This part joins a vacuum chamber's lid to its single hinge pin, 7.95 mm thick. With the lid shut and the pin's axis as datum, the lid's rear edge is a vertical face 22 mm ahead, from 10 to 25 mm up. At 17.5 mm up it has two M6 threads, 8 mm either side of centre, and between them a 5 mm dowel that stands out 6 mm. The hinge base has a slot 33.2 mm wide, with 1.6 mm of washers at each side; its floor, 9 mm under the pin, must stop the lid at 90°. The base's wall in front of the slot, from 12 to 22 mm ahead of the pin, rises 9 mm above the pin's axis; the slot's corners at this wall are rounded to 3.5 mm, and the leaf must clear both. Clamps lift the lid's rear against the pin with 2.3 kN, yet vacuum must then draw it down by 0.4 mm. The lid reaches 150 °C. Yearly need: 30.

The 2.3 kN acts 22 mm behind the lid's face, so the joint there sees 51 N·m. The arm is 30 mm wide and 15 mm high, as high as the lid's edge. Less its screw and dowel holes, it is stressed to 51,000 x 7.5 / 8220 = 47 MPa, which 304 bears easily at 150 °C.

Two M6 screws share the moment at about 3.4 kN each. Their heads sink into 11 mm counterbores that leave 15 mm of metal under them. The dowel's hole is 7 mm deep and keeps the leaf from slipping.

The eye has an 8.5 mm outer radius. Its 8 mm hole is lengthened downwards by 0.4 mm, so the pin holds the clamped lid but lets it settle under vacuum. The flat back is 9 mm from the pin and lands on the slot's floor at 90°. If the eye's round were 9 mm too, it would have no gap to that floor: it would rub all through the swing, and a small error in either part would hold the lid off its seat. At 8.5 mm the gap is 0.5 mm, and 4.1 mm of metal is left under the hole. The flat back begins 6 mm above the pin's axis, and a slight taper joins it to the round: a floor 0.1 mm too high then stops the lid 1° early, where a flat that ran down to the axis would stop it over 8° early. The body is milled from flat bar; the slotted eye is wire-cut. A 4 mm fillet eases the corner under the arm. It passes the edge of the base's wall by 0.8 mm in the middle and by 0.6 mm at the slot's rounded corners. A 5.5 mm fillet would leave only 0.06 mm there, where a small error would also hold the lid off its seat.

The part in FreeCAD (millimetres):

```python
"""Hinge leaf. About the pin, with the lid shut; its eye is slotted by half of what the O-rings stand proud,
so that the pin holds the clamped lid's rear down on both rings and vacuum can still draw it on to the rim."""

import math
import FreeCAD as App
import Part
from FreeCAD import Vector

REAR = Vector(0, 1, 0)
FRONT = Vector(0, -1, 0)
SIDES = (-1, 1)
CLEAR = {3: 3.4, 4: 4.5, 5: 5.5, 6: 6.6, 8: 9, 12: 12.5}
COUNTERBORE = {4: 8, 5: 10, 6: 11}
DRILL_POINT = 118
LID_T = 15
PIN_D = 8
HINGE_OUT = 22
HINGE_Z = -10
LEAF_W = 30
KNUCKLE = 9
EYE_R = 8.5  # clears the slot's floor, on which only the flat back lands
BACK_Z = 6  # the flat back begins here
HINGE_FLOAT = 0.4
HINGE_SCREWS = 16
LEAF_SCREW_SEAT = 15
LEAF_ROOT = 4
DOWEL_D = 5
DOWEL_HOLE = 7


def at(y, z):
    """A point of the side view, on the leaf's left end."""
    return Vector(-LEAF_W / 2, y, z)


def line(start, end):
    return Part.LineSegment(at(*start), at(*end)).toShape()


def arc(start, middle, end):
    return Part.Arc(at(*start), at(*middle), at(*end)).toShape()


def across(edges):
    """The closed outline, extruded over the leaf's width."""
    return Part.Face(Part.Wire(edges)).extrude(Vector(LEAF_W, 0, 0))


def rod(d, start, way, length):
    return Part.makeCylinder(d / 2, length, start, way)


def blind(d, start, way, depth):
    """A drilled hole that ends in the drill's point."""
    point = Part.makeCone(d / 2, 0, d / 2 / math.tan(math.radians(DRILL_POINT / 2)), start + way * depth, way)
    return rod(d, start, way, depth).fuse(point)


top = LID_T - HINGE_Z
root_y = -KNUCKLE - LEAF_ROOT
root_z = -HINGE_Z - LEAF_ROOT
root_mid = LEAF_ROOT * math.sqrt(0.5)
part = across([
    line((-HINGE_OUT, top), (-HINGE_OUT, -HINGE_Z)),
    line((-HINGE_OUT, -HINGE_Z), (root_y, -HINGE_Z)),
    arc((root_y, -HINGE_Z), (root_y + root_mid, root_z + root_mid), (-KNUCKLE, root_z)),
    line((-KNUCKLE, root_z), (-EYE_R, 0)),
    arc((-EYE_R, 0), (0, -EYE_R), (EYE_R, 0)),
    line((EYE_R, 0), (KNUCKLE, BACK_Z)),
    line((KNUCKLE, BACK_Z), (KNUCKLE, top)),
    line((KNUCKLE, top), (-HINGE_OUT, top)),
])

pin_r = PIN_D / 2
eye = across([
    arc((pin_r, 0), (0, pin_r), (-pin_r, 0)),
    line((-pin_r, 0), (-pin_r, -HINGE_FLOAT)),
    arc((-pin_r, -HINGE_FLOAT), (0, -HINGE_FLOAT - pin_r), (pin_r, -HINGE_FLOAT)),
    line((pin_r, -HINGE_FLOAT), (pin_r, 0)),
])
part = part.cut(eye)

for side in SIDES:
    mouth = Vector(side * HINGE_SCREWS / 2, KNUCKLE, top - LID_T / 2)
    part = part.cut(rod(CLEAR[6], mouth, FRONT, KNUCKLE + HINGE_OUT))
    part = part.cut(rod(COUNTERBORE[6], mouth, FRONT, KNUCKLE + HINGE_OUT - LEAF_SCREW_SEAT))
part = part.cut(blind(DOWEL_D, Vector(0, -HINGE_OUT, top - LID_T / 2), REAR, DOWEL_HOLE))

result = part
Part.show(result)
```
